An arm trainer for stroke patients has a welded steel column. On each side, one member joins the front post to the rear post and carries the end of a cross tube, from which the whole moving linkage hangs.

- Posts: 40 × 40 mm square tube, 1.5 mm wall, with 255 mm between their facing sides.
- Cross tube: 40 × 40 mm, 3 mm wall. It butts square against the member's inner side, centred 160 mm behind the front post and at the member's own mid-height.
- Load from the cross tube: up to 360 N m about the cross tube's axis, together with 450 N down.
- The outer side must not stand proud of the posts.
- The finished frame is welded and powder coated, and stays indoors.
- 40 pieces a year.

The cross tube tries to twist this member nose-down, so it works as a short beam between two posts. The couple gives 360 × 160 / 255 = 226 N m at the joint, and the weight adds 450 × 0.160 × 0.095 / 0.255 = 27 N m.

I take 40 × 40 × 2 mm tube in S235, which welds to its neighbours without special care. Its section modulus is about 3,470 mm³, so the stress is 253,000 / 3,470 = 73 MPa, well under the 235 MPa yield. The 40 mm section brings it flush with the posts and matches the cross tube's height.

Both ends are plain square saw cuts, 255 mm apart, so no jigged angles are needed. Once welded, the posts close both ends. A 4 mm hole in the underside, 30 mm from the front end, lets hot air out during welding and coating.

The part in FreeCAD (millimetres):

```python
"""Side tie."""

import FreeCAD as App
import Part
from FreeCAD import Vector

BACK = 335
TUBE = 40
TUBE_R = 4
TIE_WALL = 2
TIE_LENGTH = BACK - 2 * TUBE
UP = Vector(0, 0, 1)


def drills(points, way, diameter, depth):
    """Holes that enter at these points and run that way."""
    return [Part.makeCylinder(diameter / 2, depth, p, way) for p in points]


def rounded_bar(width, height, radius, start, end):
    """Solid bar along X with rounded long edges."""
    length = end - start
    bar = Part.makeBox(length, width, height, Vector(start, -width / 2, -height / 2))
    long_edges = [e for e in bar.Edges if e.BoundBox.XLength > length / 2]
    return bar.makeFillet(radius, long_edges)


def box_tube(width, height, wall, radius, start, end):
    """Square or oblong tube along X."""
    outer = rounded_bar(width, height, radius, start, end)
    inner = rounded_bar(width - 2 * wall, height - 2 * wall, radius - wall, start, end)
    return outer.cut(inner)


TIE_VENT = Vector(30, 0, -TUBE / 2)

piece = box_tube(TUBE, TUBE, TIE_WALL, TUBE_R, 0, TIE_LENGTH)
piece = piece.cut(drills([TIE_VENT], UP, 4, TIE_WALL + 1))

result = piece
Part.show(result)
```
